Paint reaches a sprayer's pump through this bend, which joins a suction hose to a downward-facing socket and must pull off by hand for cleaning once a wire clip is out. Measured up from the socket's mouth, which is 62 mm above the floor, the 24 mm bore is 27 mm deep, flares to 26 mm over its first millimetre and holds two 23.3 × 2.4 O-rings at 13.6 and 20.6 mm, and the clip's two 2 mm legs cross it at 5 mm, 19.9 mm apart inside; the socket's outside is 40 mm in diameter. The hose is 19 mm inside and 27 mm outside, is crimped under a ferrule 30 mm across and 26 mm long, and must leave upwards, clear of the floor; the joint sees suction, paint and thinners, and 3,000 are needed a year.

With only suction inside, a moulding in PA6-GF30 is strong enough. Two straight cores make the passage, one up the spigot and one along the branch, both tapered to draw. The narrowest point is 13 mm.

The spigot is 23.8 mm across and reaches 26 mm into the socket, past both O-rings, with a tapered tip that enters them gently. A 20 mm groove at 5 mm takes the clip's legs, and a 30 mm collar stops at the mouth.

The branch rises at 38° from a heel 29 mm below the mouth. The lowest point is then 21 mm off the floor, and the hose climbs away from it. The spigot needs 26 mm to come free, 5 mm more than that, so the sprayer must be tipped back or lifted by about 10 mm before the elbow is pulled off.

The hose's shoulder sits 39.5 mm along the branch. There the ferrule passes the 40 mm socket with about 2 mm to spare; at 35 mm it could foul it.

Three barbs of about 20.4 mm stretch the 19 mm hose and hold it under the crimp.

The model, in FreeCAD:

```python
"""Suction elbow."""

import math

import FreeCAD as App
import Part
from FreeCAD import Vector

CLIP_AT = 5
BARB_D = 20.4
ELBOW_DROP = 29
ELBOW_RISE = 38
ELBOW_REACH = 39.5


def contour(start, *steps, ends=(0.5, 0.5)):
    """The (diameter, z) line of a turned face. A step is (diameter, up to z) or (diameter, up to z, tapering to).
    ends: the chamfers at start and end; negative ones flare the mouth of a bore."""
    points, z = [], start
    for d, end, *taper in steps:
        points += [(d, z), (taper[0] if taper else d, end)]
        z = end
    (d0, z0), (d1, z1), (a, b) = points[0], points[-1], ends
    return list(dict.fromkeys([(d0 - 2 * a, z0), (d0, z0 + abs(a)), *points[1:-1], (d1, z1 - abs(b)), (d1 - 2 * b, z1)]))


def turned(outside):
    """A solid of revolution about the z axis."""
    points = [Vector(d / 2, 0, z) for d, z in outside] + [Vector(0, 0, outside[-1][1]), Vector(0, 0, outside[0][1])]
    return Part.Face(Part.makePolygon(points + points[:1])).revolve(Vector(0, 0, 0), Z, 360)


def peg(start, way, d, length, slope):
    """A round bar or hole, d across at its start, which narrows by the slope."""
    end = d - 2 * length * math.tan(math.radians(slope))
    return Part.makeCone(d / 2, end / 2, length, start, way)


Z = Vector(0, 0, 1)
BRANCH = Vector(math.cos(math.radians(ELBOW_RISE)), 0, math.sin(math.radians(ELBOW_RISE)))
ELBOW_HEEL = Vector(0, 0, -ELBOW_DROP)


def elbow_bores():
    """The two cores: down the spigot, and along the branch."""
    upright = peg(ELBOW_HEEL, Z, 15.2, 70, -1).fuse(Part.makeSphere(7.6, ELBOW_HEEL))
    return upright, peg(ELBOW_HEEL, BRANCH, 13, 80, -0.5)


barbs = [s for k in (8, 16) for s in ((BARB_D, ELBOW_REACH + k), (17.6, ELBOW_REACH + k + 2))] + [(BARB_D + 0.2, ELBOW_REACH + 24, BARB_D)]
spigot = turned(contour(-ELBOW_DROP, (23.8, -4), (23.8, -2.6, 30), (30, -0.6), (30, 0.3, 23.8), (23.8, CLIP_AT - 1.2), (20, CLIP_AT + 1.2), (23.8, 24, 23.5), (23.5, 26, 22), ends=(0, 0)))
branch = turned(
    contour(0, (21.5, ELBOW_REACH - 4), (21.5, ELBOW_REACH - 3, 26), (26, ELBOW_REACH - 1), (26, ELBOW_REACH, BARB_D), *barbs, ends=(0, 1.2))
)
branch.Placement = App.Placement(ELBOW_HEEL, App.Rotation(Z, BRANCH))
upright_bore, branch_bore = elbow_bores()

elbow = (
    spigot
    .fuse(Part.makeSphere(11.9, ELBOW_HEEL))
    .fuse(branch)
    .cut(upright_bore)
    .cut(branch_bore)
    .removeSplitter()
)

result = elbow
Part.show(result)
```
